A front wheel of our small outdoor rover turns on this fixed axle. Measure along it from the kingpin's axis, outward positive.

It goes from inside through a 5 mm bore in the steering knuckle. The knuckle's inner face is at -3.5, at the bottom of a slot 6.3 mm wide, and its outer shoulder at 10. Two 685 bearings, 5 x 11 x 5 mm, sit against the shoulder, from 10 to 20. A collar 1.5 mm long with a 4.1 mm bore follows, then an M4 locknut 5 mm high. The wheel's cover is at 28. Inside, the wheel carrier swings round the kingpin at a radius of 7.5 mm and must not touch.

The tyre stands at 21, and a fall puts 100 N across the axle there. The nut must tighten without a second spanner. 40 a year.

The nut has to clamp the two inner rings hard against the knuckle while the axle itself can't turn. So the head gets two flats, 6 mm apart, that drop into the knuckle's slot. It is 8 mm across and 2 mm thick, and its corners swing at 6.8 mm, inside the carrier's 7.5.

I turn it from 303 stainless, which cuts freely and doesn't rust in damp storage. Seat and thread come from one chucking, so they run true, and the flats are milled afterwards.

The seat is 4.99 mm for the bearings and stops at 19.5, half a millimetre short of the outer bearing's face. That way the collar presses on the bearing and never on the axle's shoulder. A 3 mm relief lets the M4 thread run out. The thread ends at 27.5, 1 mm beyond the nut and just clear of the cover.

Bending is worst at the knuckle's shoulder: 100 N x 11 mm / 12.2 mm³ = 90 MPa, well below yield.

The model, in FreeCAD:

```python
"""Stub axle."""

import FreeCAD as App
import Part
from FreeCAD import Vector

M4 = 4
LEAD_IN = 0.3
AXLE_D, AXLE_HEAD_D, AXLE_HEAD_AF, AXLE_HEAD_T, AXLE_FROM, AXLE_SEAT_TO, AXLE_TO = 4.99, 8, 6, 2, -3.5, 19.5, 27.5
AXLE_RELIEF_D = 3
AXLE_RELIEF_L = 1.4


def half_section(*points):
    """The section of a turned piece, from (radius, z) corners."""
    corners = [Vector(0, radius, z) for radius, z in points]
    return Part.Face(Part.makePolygon(corners + corners[:1]))


r, head, back, thread = AXLE_D / 2, AXLE_HEAD_D / 2, AXLE_FROM - AXLE_HEAD_T, AXLE_SEAT_TO + AXLE_RELIEF_L
axle = half_section(
    (0, back),
    (head, back),
    (head, AXLE_FROM),
    (r, AXLE_FROM),
    (r, AXLE_SEAT_TO - LEAD_IN),
    (r - LEAD_IN, AXLE_SEAT_TO),
    (AXLE_RELIEF_D / 2, AXLE_SEAT_TO),
    (AXLE_RELIEF_D / 2, thread),
    (M4 / 2, thread),
    (M4 / 2, AXLE_TO - 0.5),
    (M4 / 2 - 0.5, AXLE_TO),
    (0, AXLE_TO),
).revolve(Vector(0, 0, 0), Vector(0, 0, 1), 360)
flats = Part.makeBox(
    2 * AXLE_HEAD_D, AXLE_HEAD_AF, 4 * AXLE_TO,
    Vector(-AXLE_HEAD_D, -AXLE_HEAD_AF / 2, -2 * AXLE_TO),
)
axle = axle.common(flats)

result = axle
Part.show(result)
```
